Needed: the piece that joins a carrying handle to the side of a steel wafer cassette, 100 a year. Sizes are from the base end of the cassette's side bar, and from that bar's middle line.

- The side bar's back is 271 × 88 mm, between two end plates that stand out past it by 5 mm. It has M5 threads at (7.5, ±33.5) and (263.5, ±33.5), each with a drain groove, 3 mm wide and 1 mm deep, to the nearer long edge.
- Two windows in the bar, 16 × 247.5 mm, are centred at (136.25, ±17.5) and must stay open to oven gas.
- The handle is a 12 mm rod. Its two ends, tapped M5, stand at (7.5, −33.5) and (263.5, 33.5).
- Pull on the handle is up to 200 N, outward or toward the cassette's front.
- It sees 550 °C, and wash water must not stay behind it.
- It must come off with a hex key from outside.

With four corners and two jobs, each job gets a diagonal. The handle's screws enter from behind, countersunk flush, and the other two enter from outside into the bar, where a key reaches them with the handle on.

The plate is laser-cut 304, 5 mm thick, flush with the end plates. It is 0.4 mm shorter than the 271 mm space so that it drops in. Its windows match the bar's. Pulled outward, each handle foot puts 100 N on the end strip, 59 mm from the last window edge. The narrower strip is 10.8 × 5 mm, so bending is about 135 MPa, below the 200 or so of annealed 304.

Only 15 mm at each end bears on the bar. Between these lands the back is milled away by 1.5 mm, so water runs out and the plate can't rock on a high middle. The screw holes lie in the lands, and drain through the bar's grooves.

The part in build123d (millimetres):

```python
"""Right handle plate. Carries a handle, and comes off the side bar, whose back is z = 0, with two screws. Its outside is at z = -5."""

from build123d import *

SLOTS, PITCH, SLOT_W, FIRST_SHELF = 25, 10, 6.5, 13
SPAN = 271
EDGE = 0.5
THREADS = {3: (0.5, 2.5, 3.4, 6.72), 4: (0.7, 3.3, 4.5, 8.96), 5: (0.8, 4.2, 5.5, 11.2)}
COMB_W = 88
VENT_W, VENT_Y, VENT_R = 16, 17.5, 3
VENT_L = (SLOTS - 1) * PITCH + SLOT_W + 1
CORNER_X, CORNER_Y = 7.5, 33.5
COVER_T = 5
COVER_GAP = 0.2
COVER_LAND = 15
COVER_RELIEF = 1.5
FLIP = Rot(0, 180, 0)


def corners(hand):
    """Two opposite corners of a handle plate."""
    return [Pos(CORNER_X, hand * CORNER_Y), Pos(SPAN - CORNER_X, -hand * CORNER_Y)]


SLOT_X = [FIRST_SHELF + SLOT_W / 2 + n * PITCH for n in range(SLOTS)]
VENTS, MOUTHS = ([Pos(SLOT_X[SLOTS // 2], side * y) for side in (1, -1)] for y in (VENT_Y, (COMB_W + VENT_W) / 2))
SUNK = {m: dict(radius=clear / 2, counter_sink_radius=head / 2, counter_sink_angle=90) for m, (_, _, clear, head) in THREADS.items()}


def cover_outline():
    with BuildSketch() as outline:
        with Locations((SPAN / 2, 0)):
            Rectangle(SPAN - 2 * COVER_GAP, COMB_W)
        with Locations(VENTS):
            RectangleRounded(VENT_L, VENT_W, VENT_R, mode=Mode.SUBTRACT)
    return outline.face()


hand = 1

outline = cover_outline()
with BuildPart() as plate:
    extrude(outline, COVER_T, dir=(0, 0, -1))
    chamfer(plate.edges().group_by(Axis.Z)[0], EDGE)
    with Locations((SPAN / 2, 0)):  # it bears on a land at each end only
        Box(SPAN - 2 * COVER_LAND, COMB_W, 2 * COVER_RELIEF, mode=Mode.SUBTRACT)
    with Locations(corners(-hand)):
        CounterSinkHole(**SUNK[5])  # the handle's screws
    with Locations([at * Pos(0, 0, -COVER_T) * FLIP for at in corners(hand)]):
        CounterSinkHole(**SUNK[5])

result = plate.part
```
